Travels with a carriage behind a chamber's rear wall and covers the wall's drive opening against UVC, while two lifts reach through.

Datum: x right from the carriage's middle, z up from the carriage plate's underside.
- Wall opening: 182 mm wide from z 53.5 to 264.5, then 100 wide to z 277.5. The wall is 3 mm in front.
- The carriage's middle moves from 30.5 mm left to 25.5 mm right of the opening's middle.
- Lift blocks pass through at x −15.5 to 16, between z 57 and 276.
- The column's front edge stands in the part's plane: x 32 to 42, z 8 to 293.5.
- Carriage plate and motor plate behind: M3 threads at x −1 and 35, z 4 and 297.5.
- A sheet cover on the carriage encloses the lifts at the left and rear, from x −31 to the column. Its front edge stands 0.3 mm behind the shutter.
- The UVC lamp lies across the chamber, its near side 96 mm in front of the wall, and reaches 106 mm to either side of the opening's middle.
- Fixed obstacles, from the opening's middle: a cable loom beyond 134 left, below z 26; an air duct beyond 80 right, above z 284.
- Wiped with 70% ethanol.
- 300 a year.

Only 3 mm is free in front, so the shutter is a flat 1 mm sheet. Low button heads leave more than 1 mm to the wall.

Its width follows from the travel and from slanting light. Rays from the lamp's far end pass the opening's edge and drift (106 + 91) / 97 × 3 = 6.1 mm sideways across the gap. Sides at x −119 and 126 would lap the opening by only 2.5 mm at the right stop and 4.5 mm at the left, and some UVC would slip past the sheet. So it reaches from x −124 to 129, and laps the opening by 124 − 25.5 − 91 = 7.5 mm at the right stop and by 129 − 30.5 − 91 = 7.5 mm at the left.

The window runs from x −24 to the column and from z 53.5 to 277.5, which clears the lift blocks by 3.5 mm below and 1.5 mm above. A narrow notch continues up and down round the column's edge, so that column and sheet close the same plane. The window itself stays open round the lifts; the cover behind it catches the UVC that comes through.

Two corners are cut away. At the left stop a full lower corner would run over the loom; cut back to x −90, it stays 13 mm away. At the right stop the upper corner would run into the duct, so beyond x 52 the sheet ends 3 mm beneath it.

Laser cutting needs no tool at 300 a year. Type 304 stands ethanol and ultraviolet, and the edges are deburred by hand for wiping.

The model, in FreeCAD:

```python
"""Shutter. x runs from the carriage's middle and y to the rear; z 0 lies 60.5 mm beneath the carriage plate's underside."""

import FreeCAD as App
import Part
from FreeCAD import Vector

BASE_Z = 38.5
BASE_T = 6
FLOOR = BASE_Z + BASE_T
PLATE_T, COLUMN_X, COLUMN_Y, HEAD_Z = 8, (32, 42), (152, 256), 354
SLOT_Z = (114, 338)
MGN15_BLOCK_H = 16
CARRIAGE_Z = FLOOR + MGN15_BLOCK_H
COLUMN_Z = CARRIAGE_Z + PLATE_T
SCREW_CLEARANCE = 3.4
SCREW_LENGTH = 6


def block(xs, ys, zs):
    return Part.makeBox(xs[1] - xs[0], ys[1] - ys[0], zs[1] - zs[0], Vector(xs[0], ys[0], zs[0]))


def prism(points, ys):
    """Extrudes an outline in x, z along Y; its corners (x, z, radius) are rounded."""
    corners = [Vector(x, ys[0], z) for x, z, radius in points]
    face = Part.Face(Part.makePolygon(corners + corners[:1]))
    solid = face.extrude(Vector(0, ys[1] - ys[0], 0))
    for x, z, radius in points:
        middle = Vector(x, (ys[0] + ys[1]) / 2, z)
        edges = [e for e in solid.Edges if e.CenterOfMass.distanceToPoint(middle) < 0.001]
        solid = solid.makeFillet(radius, edges)
    return solid


low, high, wing = CARRIAGE_Z - 1, HEAD_Z + PLATE_T + 2, SLOT_Z[1] + 4
thickness = (COLUMN_Y[0], COLUMN_Y[0] + 1)

shutter = prism([(-90, low, 3), (129, low, 3), (129, wing, 3), (52, wing, 2),
                 (52, high, 3), (-124, high, 3), (-124, 100, 3), (-90, 100, 2)], thickness)
shutter = shutter.cut(block((-24, COLUMN_X[1]), thickness, SLOT_Z))
shutter = shutter.cut(block((COLUMN_X[0] - 0.5, COLUMN_X[1] + 0.2), thickness, (COLUMN_Z - 0.5, HEAD_Z + 0.5)))

# Shutter screws
for x in (-1, 35):
    for z in (CARRIAGE_Z + PLATE_T / 2, HEAD_Z + PLATE_T / 2):
        shutter = shutter.cut(Part.makeCylinder(SCREW_CLEARANCE / 2, SCREW_LENGTH, Vector(x, COLUMN_Y[0], z), Vector(0, 1, 0)))

result = shutter.removeSplitter()
Part.show(result)
```
